- One of two cabinet doors that meet in the middle. This one is bolted shut from inside, and the other locks against it.
- Datum: middle of the opening, on the front plane; x toward the hinges, y up, z inward.
- Opening: to x = 320 mm, y = ±118.5 mm. The other door ends at x = -1 mm.
- Hinges: pin at x = 319 mm in front of the door, M4 screws at x = 306 mm, y = ±54 and ±78 mm. The door opens 170° and needs some adjustment.
- Barrel bolt on the inner face: M3 threads on 18 x 31 mm round (21, -64). Its 6 mm bolt slides down, axis 17 mm off that face.
- Stop bars at the top and bottom of the opening, 10 mm high, from x = 40 to 140 mm, fronts at z = 15.1 mm.
- The other door's lock cam turns in behind this door's edge at y = 0, from z = 15.8 mm.
- 200 a year.

The stops and the lock cam both want something solid about 15 mm behind the front, and a flat sheet has nothing there. Folding the edges inward gives it, and stiffens the door as well. So the door is 2 mm DC01, laser-cut and folded on three edges: top, bottom and meeting edge. The hinge edge stays flat.

The lips are 15 mm deep overall. They land 0.1 mm from the stops, and the cam passes 0.8 mm behind the meeting lip. Deeper lips would also foul the bolt: the bottom lip ends 13 mm behind the inner face, and the bolt's near side runs at 14 mm.

The leaf measures 317 x 231 mm, which leaves 2 mm to the other door and 3 mm above and below. Notches at the two folded corners keep the bends apart. The hinge holes are 5 mm for M4, to set the door straight.

The part in build123d (millimetres):

```python
"""Bolt door."""

from build123d import *

DOOR_W, DOOR_H, DOOR_T, DOOR_LIP, DOOR_GAP = 317, 231, 2, 15, 1
HINGE_Z = 66
HINGE_HOLES = (13, 24)  # from the pin, apart along it
BOLT_AT = (20, -64)
BOLT_HOLES = (18, 31)
CLEAR = {2: 2.4, 2.5: 2.9, 3: 3.4, 4: 4.5, 5: 5.5, 6: 6.6, 8: 9}
DOWN = (Align.CENTER, Align.CENTER, Align.MAX)
CUT = Mode.SUBTRACT


def corners_of(length, width, z=0):
    return [Pos(a * length / 2, b * width / 2, z) for a in (-1, 1) for b in (-1, 1)]


def holes(places, d, depth):
    """Holes that run down -z from each place."""
    with Locations(*places):
        Cylinder(d / 2, depth, align=DOWN, mode=CUT)


def block(x, y, z, mode=Mode.ADD):
    with Locations((min(x), min(y), min(z))):
        Box(abs(x[1] - x[0]), abs(y[1] - y[0]), abs(z[1] - z[0]), align=Align.MIN, mode=mode)


def hinge_heights():
    return [a * HINGE_Z + b * HINGE_HOLES[1] / 2 for a in (-1, 1) for b in (-1, 1)]


def door_hinge_holes():
    return [Pos(DOOR_W + DOOR_GAP - HINGE_HOLES[0], y, DOOR_T) for y in hinge_heights()]


def bolt_holes(z):
    return [Pos(*BOLT_AT) * at for at in corners_of(*BOLT_HOLES, z)]


def door_leaf():
    """The outside lies on z = 0, the meeting edge on x = 0, which is 1 mm from the middle of the opening; three edges are folded inward."""
    bend, relief = 2 * DOOR_T, 3 * DOOR_T
    lips = ((Plane((0, 0, 0), (1, 0, 0), (0, -1, 0)), DOOR_H - 2 * relief),
            (Plane(((DOOR_W + relief) / 2, -DOOR_H / 2, 0), (0, 1, 0), (1, 0, 0)), DOOR_W - relief),
            (Plane(((DOOR_W + relief) / 2, DOOR_H / 2, 0), (0, -1, 0), (-1, 0, 0)), DOOR_W - relief))
    with BuildPart() as door:
        block((relief, DOOR_W), (bend - DOOR_H / 2, DOOR_H / 2 - bend), (0, DOOR_T))
        block((bend, relief), (relief - DOOR_H / 2, DOOR_H / 2 - relief), (0, DOOR_T))
        for plane, length in lips:
            with BuildSketch(plane):
                with Locations((bend, bend)):
                    Circle(bend)
                    Circle(DOOR_T, mode=CUT)
                Rectangle(bend, bend, align=Align.MIN, mode=Mode.INTERSECT)
                with Locations((0, bend)):
                    Rectangle(DOOR_T, DOOR_LIP - bend, align=Align.MIN)
            extrude(amount=length / 2, both=True)
        holes(door_hinge_holes(), CLEAR[4] + 0.5, DOOR_T)  # with room to set the door
    return door.part


with BuildPart() as door:
    add(door_leaf())
    holes(bolt_holes(DOOR_T), CLEAR[3], DOOR_T)

result = door.part
```
